We need the screw-in housing of a battery vent, 20,000 a year, which a keeper undoes by gloved hand and which passes 38 litres of charging gas an hour up to a flame arrester while acid mist drains back. It seals on a rubber washer, 38.5 mm outside, and screws into a 32 x 2 mm female thread that runs 19 mm down through the lid's neck. Taking the washer's upper face as datum, a porous ceramic ring, 36 mm outside, 28 mm inside and 27 mm tall, is sealed in from 2 mm up and needs its outer face open to the gas; a filling funnel 45 mm across begins 24 mm up; and a 14 mm water tube runs down the axis, with a mist disc 23 mm across round it, on a collar 17 mm across and 6 mm tall that needs a seat above the gas inlets.

Gas has to enter low, lose its mist and then meet the arrester, so the body is a cup on a hollow threaded stem. It is injection moulded in ABS, which stands acid mist, with walls of about 2 mm.

The stem is 14 mm long with a 26.5 mm bore, which leaves about 1.7 mm round the mist disc. Six 3 mm ports in its floor let gas in and drops out: 10,600 mm³/s / 42 mm² = 0.25 m/s. A hub 17 mm across guides the water tube and carries the disc's collar 4 mm above the floor.

A kerb 3 mm high centres the ceramic ring with 0.4 mm play a side and holds the sealant. The cup, 48.5 mm across, stands about 4 mm clear of the ring, so gas can leave its outer face. It ends 23 mm up, 1 mm short of the funnel.

For the glove, 72 ribs stand 0.45 mm proud over the top 14 mm. They run along the mould's pull, and hold the body still while the thread's ring is unscrewed.

The model, in build123d:

```python
"""Vent body. Ribbed cup round the arrester; the face that squeezes the washer is z = 0."""

from math import radians, tan
from build123d import *

DRAFT = 1
PLAY = 0.2
ROUGH_PLAY = 0.4
BLEND_R = 0.8
VENT_THREAD = 32
CUP_D, CUP_H, GRIP_H, GRIP_RIBS, GRIP_RIB_D = 48.5, 23, 14, 72, 1.3
VENT_T, STEM_H, STEM_BORE, HUB_H, KERB_H, KERB_T = 2, 14, 26.5, 6, 3, 1.5
PORTS, PORT_D, PORT_R = 6, 3, 10.7
ARRESTER_D = 36
DIP_D = 14
ON_BASE = (Align.CENTER, Align.CENTER, Align.MIN)
CUT = Mode.SUBTRACT


def lean(height, angle=DRAFT):
    """How far a drafted wall moves in over its height."""
    return abs(height) * tan(radians(angle))


def boss(d, z, h, draft=DRAFT, at=((0, 0),), mode=Mode.ADD, end_d=None):
    """A round boss or hole, d across at z, that narrows over h (downward if negative)."""
    end_d = d - 2 * lean(h, draft) if end_d is None else end_d
    with Locations(*[Location((x, y, z), (180 if h < 0 else 0, 0, 0)) for x, y in at]):
        if end_d == d:
            Cylinder(d / 2, abs(h), align=ON_BASE, mode=mode)
        else:
            Cone(d / 2, end_d / 2, abs(h), align=ON_BASE, mode=mode)


kerb_bore = ARRESTER_D + 2 * ROUGH_PLAY
with BuildPart() as body:
    boss(CUP_D, CUP_H, -CUP_H)
    fillet(body.edges().group_by(Axis.Z)[0], BLEND_R)
    with PolarLocations(CUP_D / 2 - PLAY, GRIP_RIBS):
        boss(GRIP_RIB_D, CUP_H, -GRIP_H)
    boss(CUP_D - 2 * VENT_T, CUP_H, VENT_T - CUP_H, mode=CUT)
    fillet(body.edges(Select.LAST).sort_by(Axis.Z)[0], BLEND_R)
    # Arrester seat, threaded stem, and a floor with gas and drain ports round the dip tube's hub
    boss(kerb_bore + 2 * KERB_T, VENT_T, KERB_H)
    boss(kerb_bore, VENT_T + KERB_H, -KERB_H, mode=CUT)
    boss(VENT_THREAD, 0, -STEM_H, 0)
    boss(STEM_BORE, VENT_T, -STEM_H, mode=CUT)
    boss(DIP_D + 2 * KERB_T, -STEM_H, HUB_H)
    boss(DIP_D + 2 * PLAY, HUB_H - STEM_H, -HUB_H, mode=CUT)
    with PolarLocations(PORT_R, PORTS):
        boss(PORT_D, -STEM_H, VENT_T, 0, mode=CUT)

result = body.part
```
